- Needed: 1,000 a year, one per grinding fixture.
- Job: turn with the spindle and keep coolant and grit off the seal of its rear bearing. It also passes the lock nut's clamping force to the bearing's inner ring.
- Datum: the bearing's rear face, where inner and outer rings end level. Distances run rearward.
- Inner ring: 30 mm bore, 38 mm across its shoulder. The outer ring and seal stand still.
- Spindle: 30 mm journal up to 1.5 mm, then a relief, then an M30 × 1.5 thread from 4.5 to 17 mm.
- Lock nut: 12 mm long, with a 40 mm clamping face.
- Housing: a fixed 55 mm bore round the bearing, ending at 4 mm.
- Speed: up to 120 turns a minute, by hand.

A rubbing seal would add drag to a spindle turned by hand, so this is a plain disc that runs close inside the fixed bore. At 54.5 mm in 55 mm it leaves a gap of 0.25 mm all round.

The 30.1 mm bore slips over the M30 thread. On the journal it can sit about 0.05 mm off centre, which the gap allows.

Only a 38 mm step, 1 mm high, touches the bearing. It bears on the inner ring and holds the disc 1 mm clear of the outer ring and seal. At 4 mm overall the disc ends level with the housing, and the nut then lies from 4 to 16 mm, on the thread for all but its first 0.5 mm.

The shield is part of the clamped stack, and faces out of parallel would tilt the inner ring. So it is turned from C45 tube and ground parallel.

The model, in CadQuery:

```python
"""Shield."""

import cadquery as cq

BORE_PLAY = 0.1
BEARING_ID = 30
ABUTMENT_D = 38
SHIELD_T = 4
SHIELD_STEP = 1
SHIELD_D = 54.5

result = (
    cq.Workplane("XY")
    .circle(ABUTMENT_D / 2)
    .extrude(SHIELD_T)
    .union(
        cq.Workplane("XY", origin=(0, 0, SHIELD_STEP))
        .circle(SHIELD_D / 2)
        .extrude(SHIELD_T - SHIELD_STEP)
    )
    .cut(cq.Workplane("XY").circle((BEARING_ID + BORE_PLAY) / 2).extrude(SHIELD_T))
)
```
